Design one small stop for plain 2 mm steel rods in a toy robot. It has two jobs, four pieces per robot, 400,000 a year.

On the drive axle, one sits outside each steel bracket and limits end play. The bracket's hole is 2.1 mm and its tip is rounded at 2.5 mm radius about the axle. On one side a gear is pushed against the stop's far end. That gear's 2 mm face must stay at least 0.5 mm inside a pinion that reaches from 0.5 mm inboard to 6.5 mm outboard of the bracket's outer face. The stop itself stands 0.3 mm off the bracket on average.

On the upright tail leg, two sit end to end under a steel strip with a 2.2 mm hole and carry the deck. The robot weighs 0.73 N.

A child pushes the stops on by hand and sets them anywhere along the rod. They rub on steel at 270 rpm, dry.

The stop must grip anywhere on a smooth rod and rub quietly on steel. HDPE does both: it stretches over the rod without cracking and slides well. At this volume it is a simple moulding.

The bore is 1.94 mm, 0.06 mm under the rod, and tight along its whole length apart from a 0.3 mm lead-in at each end. It can therefore go on either way round.

A 5 mm outside diameter matches the bracket's rounded tip and covers both sizes of hole with a wide shoulder. The length is 3 mm. With 0.3 mm to the bracket, the gear's face then lies from 3.3 to 5.3 mm, inside the pinion's reach by 1.2 mm at the outer end, or 0.9 mm with the end play taken up, and by more at the inner. The outside has 1° of draft from the wide end, where the mould parts.

The model, in CadQuery:

```python
"""Sleeve."""

import cadquery as cq

PUSH_D = 1.94  # grips a rod
LEAD_IN = 0.3
DRAFT = 1
SLEEVE_D, SLEEVE_L = 5, 3


def bore(d, z0, z1, mouths=(True, True)):
    """A bore along Z with a lead-in at each open mouth, to be subtracted."""
    low, high = (LEAD_IN * mouth for mouth in mouths)
    corners = [(0, z0), (d / 2 + low, z0), (d / 2, z0 + low), (d / 2, z1 - high), (d / 2 + high, z1), (0, z1)]
    return (
        cq.Workplane("XZ")
        .polyline(list(dict.fromkeys(corners)))
        .close()
        .revolve(360, (0, 0, 0), (0, 1, 0))
    )


sleeve = (
    cq.Workplane("XY")
    .circle(SLEEVE_D / 2)
    .extrude(SLEEVE_L, taper=DRAFT)
    .cut(bore(PUSH_D, 0, SLEEVE_L))
)

result = sleeve
```
